A ground stainless rod, 4.8 mm in diameter, slides 19 mm in and out of a small actuator at up to 64 mm/s and needs a front bearing that never has to be oiled. The steel seat for it is 6.0 mm in diameter and 3.3 mm deep, open at the rear and closed by a shoulder of 5.1 mm bore in front. A steel washer of 5.2 mm bore lies 0.7 mm behind the seat. During assembly the rod comes through from the rear. With 1 N sideways on the extended rod's end, the bearing takes about 3 N. Air is at -15 to 60 C, and the housing may become warmer still. Yearly quantity: 1,500.

At 3 N and 64 mm/s a plain plastic bush is enough: 3 / (4.8 x 3) is about 0.2 MPa. Acetal slides dry on ground steel and turns cleanly, and the bush is finished in one chucking. At this quantity a mould would not pay, and a moulded bore would be less exact.

The outside is 6.06 mm, so the 6.0 mm seat holds it by a press of 0.06 mm without glue or a clip. I expect the bore to close by the same amount. It is therefore cut to 4.90 mm and ends at 4.84 mm, with 0.04 mm of play on the rod. That play also allows for the plastic's swelling when warm, which a few pieces should confirm at the highest housing temperature.

The press won't keep its full grip: acetal slowly yields in a hot housing, and at -15 C it shrinks about 0.02 mm more than the seat. If the bush works loose, the washer behind stops it after 0.7 mm, with 2.6 mm still in the seat.

The bush fills the seat's 3.3 mm. A 0.3 mm chamfer outside at the front starts it in the seat, and one inside at the rear guides the rod in.

The part in CadQuery (millimetres):

```python
"""Guide block."""

import cadquery as cq

LEAD_IN = 0.3
ROD_D = 4.8
GUIDE_D = 6
GUIDE_L = 3.3
GUIDE_PRESS = 0.06
GUIDE_PLAY = 0.04
GUIDE_BORE = ROD_D + GUIDE_PLAY + GUIDE_PRESS  # the bush's bore closes by its press fit
GUIDE_FIT_D = GUIDE_D + GUIDE_PRESS


def turned(profile):
    """A round piece from its half section, as (diameter, z)."""
    return (
        cq.Workplane("XZ")
        .polyline([(d / 2, z) for d, z in profile])
        .close()
        .revolve(360, (0, 0), (0, 1))
    )


guide = turned([
    (GUIDE_BORE + 2 * LEAD_IN, 0),
    (GUIDE_FIT_D, 0),
    (GUIDE_FIT_D, GUIDE_L - LEAD_IN),
    (GUIDE_FIT_D - 2 * LEAD_IN, GUIDE_L),
    (GUIDE_BORE, GUIDE_L),
    (GUIDE_BORE, LEAD_IN),
])

result = guide
```
